The left foot of a crawler's scissor lift stands on this part, which holds the rear pivot and guides the front roller. Measure from the pivot axis, 11 mm above the deck. The pivot pin is 8 mm across, tapped M4, and ends 2.5 mm outside the plane of the part's inner face. A 9.9 mm roller with an 8 mm tread runs at pivot height from 293.1 to 180.2 mm ahead, and must be stopped at the latter with 400 N. The hull offers M4 threads 15, 68, 121, 169 and 307 mm ahead, 4 mm outside the inner plane; M3 screws come up through the deck at 41 and 151. There is 8 mm of width to the hull's edge, 26 mm of height above the deck, and nothing may reach 15 mm behind the pivot or 315 ahead. Sewage and grit get everywhere. One per crawler, 150 a year.

Pivot and track must share one height, so both are milled in a single aluminium bar, 326 long, 22 high and 8 thick. At 150 a year a bar cut from solid needs no tooling.

The slot is 10 mm wide, which gives the roller 0.1 mm of play, and leaves 6 mm of metal above and below. Its rear end is the top stop: 400 N on the 8 mm tread is about 5 MPa. At the front it runs 0.5 mm past the roller's last position, so it doesn't stop the lift there.

The pivot pin sits in an 8 mm seat, 2.5 deep, with a 4.5 mm hole for its screw from outside. Five 4.5 mm holes run down through the full height to the hull's threads, with 1.75 mm of wall each side. Two M3 threads in the underside keep the rail on the deck when the deck is taken off the hull.

The model, in build123d:

```python
"""Left rail. The front is -x and the inner face looks toward +y. The origin lies 126 mm ahead of the pivot axis, on the deck, in the middle of the bar's thickness."""

import math
from build123d import *

CUT = Mode.SUBTRACT
PITCH = {2: 0.4, 2.5: 0.45, 3: 0.5, 4: 0.7, 5: 0.8, 6: 1, 8: 1.25}
TAP_DRILL = {2: 1.6, 2.5: 2.05, 3: 2.5, 4: 3.3, 5: 4.2, 6: 5, 8: 6.8}
CLEAR = {2: 2.4, 2.5: 2.9, 3: 3.4, 4: 4.5, 5: 5.5, 8: 9}
LEAD_IN = 0.4
PLAY = 0.1  # of the roller in its slot
HULL_FRONT = -187
LINK_L = 296
LIFT_ANGLE, LIFT_LOW, LIFT_HIGH = 20, 8, 52.5
PIVOT_X, PIVOT_H = 126, 11
SPAN, SPAN_LOW, SPAN_HIGH = (LINK_L * math.cos(math.radians(a)) for a in (LIFT_ANGLE, LIFT_LOW, LIFT_HIGH))
PIN_D = 8
PIN_SEAT = 2.5
SLOT_W = 10
RAIL_T = 8
RAIL_H = 22
RAIL_REAR = 139
RAIL_SCREWS_X = (-181, -43, 5, 58, 111)
RAIL_FEET_X = (-25, 85)  # keep the lift on the deck when that comes off


def plane(axis, at):
    return {"X": Plane.YZ.offset(at), "Y": Plane.XZ.offset(-at), "Z": Plane.XY.offset(at)}[axis]


def spots(side, at, points=((0, 0),)):
    """Places on the face that looks toward side ("+X" to "-Z"), each with its z out of the face."""
    flip = Rot(0, 180 if side in ("-X", "+Y", "-Z") else 0, 0)
    return [plane(side[1], at).location * Pos(u, v) * flip for u, v in points]


def outline(points):
    """A polygon; a third number rounds that corner."""
    with BuildSketch(mode=Mode.PRIVATE) as sketch:
        with BuildLine():
            Polyline(*[p[:2] for p in points], close=True)
        make_face()
        for u, v, radius in (p for p in points if len(p) == 3):
            fillet(sketch.vertices().sort_by_distance((u, v, 0))[0], radius)
    return sketch.sketch


def slot(a, b, width):
    with BuildSketch(mode=Mode.PRIVATE) as sketch:
        SlotCenterPoint(((a[0] + b[0]) / 2, (a[1] + b[1]) / 2), b, width)
    return sketch.sketch


def prism(sketch, axis, start, end, mode=Mode.ADD):
    way = {"X": (1, 0, 0), "Y": (0, 1, 0), "Z": (0, 0, 1)}[axis]
    extrude(plane(axis, min(start, end)) * sketch, abs(end - start), dir=way, mode=mode)


def sink(places, profile):
    """Cuts a round hole at each place; profile: (diameter, depth) from the mouth down."""
    points = [(0, 0, 0), *[(d / 2, 0, -depth) for d, depth in profile if d], (0, 0, -profile[-1][1])]
    with Locations(*places):
        add(Solid.revolve(Face(Wire.make_polygon(points)), 360, Axis.Z), mode=CUT)


def drill(places, d, depth):
    sink(places, [(d, 0), (d, depth)])


def seat(places, d, depth):
    sink(places, [(d + 2 * LEAD_IN, 0), (d, LEAD_IN), (d, depth)])


def tap(places, d, depth, fine=None):
    core, end = d - fine if fine else TAP_DRILL[d], depth + 2 * (fine or PITCH[d])
    sink(places, [(d, 0), (d, depth), (core, depth), (core, end), (0, end + core / 2 * math.tan(math.radians(20)))])


def guide_slot(pivot):
    """Its rear end stops the lift at the top."""
    return slot((pivot[0] - SPAN_LOW - 0.5, pivot[1]), (pivot[0] - SPAN_HIGH - PLAY / 2, pivot[1]), SLOT_W)


s = -1

with BuildPart() as bar:
    prism(outline([(HULL_FRONT, 0), (RAIL_REAR, 0), (RAIL_REAR, RAIL_H, 3), (HULL_FRONT, RAIL_H, 1.5)]) - guide_slot((PIVOT_X, PIVOT_H)), "Y", -RAIL_T / 2, RAIL_T / 2)
    inside = spots("+Y" if s < 0 else "-Y", -s * RAIL_T / 2, [(PIVOT_X, PIVOT_H)])
    seat(inside, PIN_D, PIN_SEAT)
    drill(inside, CLEAR[4], RAIL_T)
    drill(spots("+Z", RAIL_H, [(x, 0) for x in RAIL_SCREWS_X]), CLEAR[4], RAIL_H)
    tap(spots("-Z", 0, [(x, 0) for x in RAIL_FEET_X]), 3, 8)

result = bar.part
```
